Fume leaves our reflow oven through two flexible round ducts of 125 mm. Design the spigot onto which each duct is pushed, over a length of 50 mm.

The spigot stands upright on the flat, painted steel top of a cover, which is 200 mm deep. The two spigots' centres are 295 mm apart, on the cover's centre line.

At the centre of each, a flue comes up through the floor under a loose cap. The cap is 67 mm square, and its top lies 18 mm above the floor. The operator lifts it out by hand, with the duct off, to brush the flue.

Flux condenses in the duct and runs down. It collects on the floor round the flue, up to 12 mm deep, and must not leak out onto the fan motors under the cover.

The duct's pull is light, but it stays on while the hood leans back 45°. That makes 800 spigots a year.

The spigot is a plain cylinder, 124 mm outside and 50 high. Powder adds about 0.2 mm to the diameter, so the 125 mm duct still slides on with 0.8 mm to spare.

A bare spigot neither holds the duct nor keeps the flux in. The duct sits loose, and flux running down its wall passes outside the spigot's rim, through the 0.4 mm gap, and out onto the cover. So each spigot gets a turn of 0.3 mm silicone tape close under its rim, after the powder coat, and each duct a hose clip drawn tight over it. Flux from the duct's wall then spills over the rim into the spigot. With the tape near the foot, the gap above it would hold about 6 ml, which would run onto the cover each time the duct comes off. The tape brings the diameter to 124.2 + 2 x 0.3 = 124.8 mm, so the duct still slides on, and comes off for brushing.

The spigot is rolled from a laser-cut strip of 1.2 mm DC01. The strip is π x 122.8 = 386 mm long, and its ends are butt-welded. The seam faces the rear, out of the operator's sight.

The foot is welded to the cover all round. Spot welds would hold the duct, but the 12 mm of liquid flux inside would creep out between them. Seam and foot are therefore both tight, and the powder coat goes on after welding.

Inside, the bore is 121.6 mm. That leaves (121.6 - 67) / 2 = 27 mm beside the cap, enough for fingertips. The wall rises 32 mm above the cap, so the cap stays within reach.

CAD program (FreeCAD, mm):

```python
"""Stack."""

import FreeCAD as App
import Part
from FreeCAD import Vector

SKIN = 1.2  # painted panels
STACK_D, STACK_H = 124, 50  # EN 1506 spigot for a duct of 125, before its powder and sealing tape

outer = Part.makeCylinder(STACK_D / 2, STACK_H, Vector(0, 0, 0))
inner = Part.makeCylinder(STACK_D / 2 - SKIN, STACK_H, Vector(0, 0, 0))
stack = outer.cut(inner)

result = stack
Part.show(result)
```
